In a robot fish, one upright circuit board joins the tail motor to the stalk. Ten are needed yearly. Datum: long axis crossing stalk axis; x to the nose, z up, mm.

- Motor case, at the board's faces: x −16.3 to −3.1, z −2.4 to 3.0. Behind x −11.2 its top is lower, with four terminals up to z 1.85, from x −14.9 to −12.
- Ring: slides on from behind, stops at x −6.6; slot 1.4 wide, z −4.5 to 4.3.
- Rubber sleeve: its lip hooks over the ring's front and ends at x −6; the lip's opening is z −5.25 to 4.75.
- Cell: ahead of x −0.2, z −6.2 to 4.8.
- Tail lever: touches each face at x −8.7, z −3.4 to −2.5, with 0.8 N, closing a circuit.
- Flat cable, 7.6 wide, centred on z −1, soldered from x −2.65 to −1.9; it bends away ahead of x −0.9.
- Stalk: 1.2 rod on x 0, its tip rounded to 0.55, top at z −10.3; its collar starts at z −16.3.
- Programming contacts below the resin, which ends at z −10.2.
- 1 N sideways at x 0, z 0, foot held.

The board has to hold the motor, stop the lever and stand on the stalk, so its outline does the mechanical work. I rout it from 1.2 mm four-layer FR4.

A spine 2.3 mm wide carries the cable's lands. From it an arm runs back over the motor and a stub runs under it, each 0.1 mm off the case for glue. The arm's end drops to z 1.85 to meet the terminals. The stub ends at x −9.4, 0.7 mm behind the lever's touch, and takes a pad on each face. Shoulders at x −6.6 stop the ring. A 1 mm cutter leaves the inside corners at their feet round, which would hold the ring 0.2 mm short, so both are filed square after routing.

Below, a fork 3.6 mm wide has a slot of 1.35 mm for the rod, 5.7 mm deep. The prongs carry the programming contacts and end 0.3 mm above the collar. Even if they carried the whole push down to their ends, 1 N × 16 mm over 0.54 mm³ would be 30 MPa, low for FR4.

CAD program (CadQuery, mm):

```python
"""Tail board, drawn lying flat: x as in the fish, y for the fish's z, thickness up from z = 0."""

import math
import cadquery as cq

MOUTH_X = -6
JOINT_X = -6.6
RIGID = 1.2
BOARD_CORNER = 0.5
RELIEF_WIDTH = 1
TAIL_RELIEF = 0.8
REAR_FOLD_Z = -1
REAR_FOLD_WIDTH = 7.6
SPINE_FRONT, SPINE_REAR = -0.7, -3
SHOULDER_X = MOUTH_X + 0.3  # the shoulders that the ring stops on run forward to here, low enough to clear the sleeve's lip
SPINE_BACK = [(SPINE_FRONT, 5.4), (SPINE_REAR, 5.3), (SHOULDER_X, 5.1), (SHOULDER_X, 4.6), (JOINT_X, 4.6)]
SPINE_NOTCH_AT = (-1.9, 5.45)
ARM_TOP, ARM_UNDER, LOBE_FRONT, ARM_END_R = 4.2, 3.1, -11.55, 1
ARM_BACK = [(-11.2, ARM_TOP), (-13, 3.8), (-16, 3.05)]
STUB_TOP, STUB_UNDER, STUB_END = -2.5, -4.4, -9.4
STUB_BELLY = [(JOINT_X, -4.9), (SHOULDER_X, -5), (-3.5, -5.9)]
TAB_REAR_Z, TAB_FRONT_Z = -7.5, -9.9
LEDGE_Z, LEDGE_FRONT, LEDGE_LAND = -6.9, 4.3, 0.5
FORK_WIDTH, FORK_SLOT, FORK_ROOT, FORK_END = 3.6, 1.35, -10.3, -16
MOTOR_Z = -2.2
MOTOR_STEP_TOP = 3.9
TERMINAL_SIZE = (0.9, 0.6, 0.15)
LOBE_UNDER = MOTOR_Z + MOTOR_STEP_TOP + TERMINAL_SIZE[2]


def corners(body, points):
    """The body's upright edges at these points."""
    return body.edges("|Z").filter(
        lambda e: any(math.dist((e.Center().x, e.Center().y), point) < 1e-6 for point in points)
    )


half = FORK_WIDTH / 2
arm = [*SPINE_BACK, (JOINT_X, ARM_TOP), *ARM_BACK, (ARM_BACK[-1][0], LOBE_UNDER), (LOBE_FRONT, LOBE_UNDER)]
notch = [(LOBE_FRONT, ARM_UNDER), (SPINE_REAR, ARM_UNDER), (SPINE_REAR, STUB_TOP)]
stub = [(STUB_END, STUB_TOP), (STUB_END, STUB_UNDER), (JOINT_X, STUB_UNDER), *STUB_BELLY]
fork = [(-half, TAB_REAR_Z), (-half, FORK_END), (half, FORK_END), (half, TAB_FRONT_Z)]
ledge = [(LEDGE_FRONT, LEDGE_Z - LEDGE_LAND), (LEDGE_FRONT, LEDGE_Z), (SPINE_FRONT, LEDGE_Z)]

board = cq.Workplane("XY").polyline([*arm, *notch, *stub, *fork, *ledge]).close().extrude(RIGID)
board = corners(board, [*notch, fork[0], fork[-1], ledge[-1]]).fillet(BOARD_CORNER)
board = corners(board, ARM_BACK[-1:]).fillet(ARM_END_R)

spine_notch = cq.Workplane("XY").pushPoints([SPINE_NOTCH_AT]).circle(BOARD_CORNER).extrude(RIGID)
relief_offset = (REAR_FOLD_WIDTH + RELIEF_WIDTH) / 2
reliefs = (
    cq.Workplane("XY")
    .pushPoints([(SPINE_FRONT, REAR_FOLD_Z - relief_offset), (SPINE_FRONT, REAR_FOLD_Z + relief_offset)])
    .slot2D(2 * TAIL_RELIEF, RELIEF_WIDTH)
    .extrude(RIGID)
)
fork_slot = (
    cq.Workplane("XY")
    .pushPoints([(0, FORK_END)])
    .slot2D(2 * (FORK_ROOT - FORK_END), FORK_SLOT, 90)
    .extrude(RIGID)
)

result = board.cut(spine_notch).cut(reliefs).cut(fork_slot)
```
